- Links a small brass ball to the lace that swings it round a prayer wheel.
- Datum: a flat on the ball, 3.2 mm across. A hole 2.7 mm wide and 5 mm deep goes straight down from its middle.
- Lace: flat suede, 2.4 x 1.2 mm, passed through once and knotted. It must not slip out or be cut.
- Loads: up to 0.34 N in use; a 30 N tug straight away from the ball.
- Swings near the user's hand, so no sharp ends.
- 20,000 a year.

Bent wire gives a round surface for the lace at little cost. A plain hook could open under the tug, so both ends of the wire go down into the ball and are soldered there. That also hides the cut ends.

The wire is 1.2 mm brass C260, which bends without cracking. Two stems side by side measure 2.6 mm and fit the 2.7 mm hole. They reach 4.2 mm down and leave 0.8 mm below. The solder then sees about 1 MPa at 30 N.

The ring is 3.2 mm inside, enough for the lace, with its middle 2.9 mm above the flat. At the bottom two necks draw the wire together to a 0.2 mm gap, too narrow for the suede. Their inside radius is 1.2 mm, one wire thickness. Bending in the ring is roughly 30 x 2.2 / π / 0.17 = 124 MPa, below the yield of drawn brass wire. It is plated after soldering.

The part in OpenSCAD (millimetres):

```openscad
// Ball eye. Drawn about the ring's middle; the hole lies along X.

$fn = 96;

EYE_WIRE = 1.2;
EYE_R = 2.2;
EYE_NECK_R = 1.8; STEM_Y = 0.7; STEM_L = 4;  // both ends of the wire are soldered into the ball, so the ring can't open
EYE_NECK = acos((EYE_NECK_R + STEM_Y) / (EYE_R + EYE_NECK_R));
STEM_Z = -(EYE_R + EYE_NECK_R) * sin(EYE_NECK);

eps = 0.01;
eps_angle = 0.2;

// Wire bent about X, with angles from +Y towards +Z
module bend(r, from, to) {
    rotate([90, 0, 90])
        rotate(from)
            rotate_extrude(angle = to - from)
                translate([r, 0])
                    circle(d = EYE_WIRE);
}

module leg() {
    translate([0, STEM_Y, STEM_Z - STEM_L])
        cylinder(h = STEM_L + eps, d = EYE_WIRE);
    translate([0, STEM_Y + EYE_NECK_R, STEM_Z])
        bend(EYE_NECK_R, 180 - EYE_NECK, 180);
}

module eye() {
    union() {
        bend(EYE_R, -EYE_NECK - eps_angle, 180 + EYE_NECK + eps_angle);
        leg();
        mirror([0, 1, 0]) leg();
    }
}

eye();
```
